The front of a robot's wrist needs a guard round its last gear, which also holds two sockets for tool wiring. Ahead of the wrist's front face, 108 mm across, stand a flange 94.85 mm in diameter and 7 thick, then a 78 mm body that ends 40 mm out. The flange has three 3.4 mm screw holes at radius 43 (105, 225 and 345° from the top, anticlockwise seen from the front), over M3 threads 9 mm deep in the wrist, and two 3 mm wire holes at radius 41.8 (54 and 144°); the sockets press into 8 mm holes that point outward at those two angles, 26 mm ahead of the face. It takes knocks, hosed water must not get past the sockets into the wrist, and 60 are needed a year.

It is a ring with a stepped bore, so I turn it from 6061 tube. The bore is 95 mm over the flange and 78.4 over the body. At 41 mm long it reaches 1 mm past the body and takes the knocks first. The outside starts at the wrist's 108 mm and tapers to 95 at the tip, so it doesn't catch.

Each socket sits in a milled recess. Its 8 mm hole is blind, 6 mm deep, and leaves 1.3 mm of wall to the bore. The wires go back through a 3 mm hole inside the ring's own wall, straight to the hole in the flange. Water can run down the 0.2 mm gap round the body to that joint, where only 0.7 mm of flat face parts it from the wire holes. The ring's step is therefore bedded on the flange in flange sealant, all round both holes. So the back of a socket never opens to the outside.

Three M3 screws go in from the front, with their heads sunk 23 mm. That keeps them short, and out of the way of knocks.

The model, in FreeCAD:

```python
"""Nose ring. x runs forward from the wrist's pitch axis, and y up; the wrist's front face lies at x = 119.
J1 to J6 are the arm's joints, from the foot to the tool."""

import math
import FreeCAD as App
import Part
from FreeCAD import Vector

CLEARANCE = {3: 3.4}
CAP_HEAD = {3: 5.5}
LEAD_IN = 0.4  # chamfer on turned edges, bores and spigots
J6_FLANGE_D, J6_FLANGE_Z = 95, 27
J6_X = 153  # where the front face lies in its link
J6_MOUNT_RADIUS = 43
J6_MOUNT_NOSE = (105, 225, 345)  # angles from the top toward +z
J6_MOUNT_WIRES, J6_MOUNT_WIRE_HOLE = 41.8, 3
WRIST_END = 119
NOSE_END, NOSE_D, NOSE_TIP, NOSE_BORE = 160, 108, 95, 78.4
NOSE_SEAT = 137
NOSE_SOCKET_X, NOSE_SOCKETS = 145, (54, 144)
NOSE_FLOOR, NOSE_POCKET = 46.5, 6
X_AXIS = Vector(1, 0, 0)


def polar(radius, angle):
    return radius * math.cos(math.radians(angle)), radius * math.sin(math.radians(angle))


def rounded(width, height, radius, depth):
    """A block on the XY plane, centred on z, with rounded upright edges."""
    block = Part.makeBox(width, height, depth, Vector(-width / 2, -height / 2, 0))
    return block.makeFillet(radius, [e for e in block.Edges if e.BoundBox.ZLength > depth / 2])


def round_wrist(x, radius, angle):
    """A place that looks outward, so many degrees from the top toward +z."""
    turn = App.Placement(Vector(0, 0, 0), App.Rotation(X_AXIS, angle))
    return turn * App.Placement(Vector(x, radius, 0), App.Rotation(X_AXIS, -90))


def nose_blank():
    """The nose ring as it leaves the lathe."""
    start, ledge = WRIST_END, J6_X - J6_FLANGE_Z
    outer, tip, bore, flange = NOSE_D / 2, NOSE_TIP / 2, NOSE_BORE / 2, J6_FLANGE_D / 2
    points = [
        (start, outer - LEAD_IN),
        (start + LEAD_IN, outer),
        (start + 6, outer),
        (start + 22, outer - 2),
        (NOSE_END - 1, tip + 1),
        (NOSE_END, tip),
        (NOSE_END, bore + LEAD_IN),
        (NOSE_END - LEAD_IN, bore),
        (ledge + LEAD_IN, bore),
        (ledge, bore + LEAD_IN),
        (ledge, flange),
        (start + LEAD_IN, flange),
        (start, flange + LEAD_IN),
    ]
    wire = Part.makePolygon([Vector(x, r, 0) for x, r in points + points[:1]])
    return Part.Face(wire).revolve(Vector(0, 0, 0), X_AXIS, 360)


upper, lower = (round_wrist(NOSE_SOCKET_X, NOSE_FLOOR, angle) for angle in NOSE_SOCKETS)
nose = nose_blank()
nose = nose.cut(rounded(19, 22, 4.5, 12).transformed(upper.toMatrix()))
nose = nose.cut(rounded(19, 16, 3.5, 12).transformed(lower.toMatrix()))

# blind, so that the sockets' backs lie inside the seal
for place in (upper, lower):
    hole = Part.makeCylinder(4, NOSE_POCKET, Vector(0, 0, -NOSE_POCKET))
    nose = nose.cut(hole.transformed(place.toMatrix()))

for angle in J6_MOUNT_NOSE:
    y, z = polar(J6_MOUNT_RADIUS, angle)
    nose = nose.cut(Part.makeCylinder(CAP_HEAD[3] / 2 + 0.25, NOSE_END - NOSE_SEAT, Vector(NOSE_SEAT, y, z), X_AXIS))
    nose = nose.cut(Part.makeCylinder(CLEARANCE[3] / 2, 34, Vector(NOSE_END - 34, y, z), X_AXIS))

# their wires
for angle in NOSE_SOCKETS:
    y, z = polar(J6_MOUNT_WIRES, angle)
    nose = nose.cut(Part.makeCylinder(J6_MOUNT_WIRE_HOLE / 2, 19, Vector(J6_X - J6_FLANGE_Z, y, z), X_AXIS))

result = nose
Part.show(result)
```
